- The part of a press's lever that the operator holds, hundreds of times a day.
- It sits on a steel rod, 20 mm in diameter, between two plates 102 mm apart.
- One hand pulls it with up to 330 N, always from the same side, and pushes it back from the other.
- It must not turn or slide on the rod, and is fitted without adhesive.
- Indoors, near a hot plate but not touching it; sweaty hands.
- 1,500 a year.

A hand pulling 330 N wants a soft surface that does not slip. I mould the grip in EPDM rubber, 31 mm in diameter and 102 mm long, so it fills the space between the plates.

Four finger hollows, 23 mm apart and 3.5 mm deep, lie on one side only, because the pull always comes from there. The opposite side stays round for the palm. The hollows run out smoothly round the flanks, which also lets the mould open across them.

The bore is 19.4 mm, 0.6 mm under the rod, so the stretched rubber holds itself. The wall is 5.8 mm, and 2.3 mm at the bottom of a hollow.

CAD program (FreeCAD, mm):

```python
"""Grip."""

import FreeCAD as App
import Part
from FreeCAD import Vector

HANDLE_Y = 51
GRIP_ROD_D = 20
GRIP_D = 31
FINGERS = 4
FINGER_PITCH = 23
FINGER_R = 17
FINGER_DEEP = 3.5
GRIP_BORE = GRIP_ROD_D - 0.6


def grip_body():
    """Along z; the finger hollows are on +y."""
    body = Part.makeCylinder(GRIP_D / 2, 2 * HANDLE_Y, Vector(0, 0, -HANDLE_Y))
    for k in range(FINGERS):
        hollow = Part.makeTorus(
            GRIP_D / 2 + 10 - FINGER_DEEP + FINGER_R,
            FINGER_R,
            Vector(0, -10, (k - (FINGERS - 1) / 2) * FINGER_PITCH),
            Vector(0, 0, 1),
        )
        body = body.cut(hollow)
    return body


bore = Part.makeCylinder(GRIP_BORE / 2, 2 * HANDLE_Y + 2, Vector(0, 0, -HANDLE_Y - 1))
grip = grip_body().cut(bore)

result = grip
Part.show(result)
```
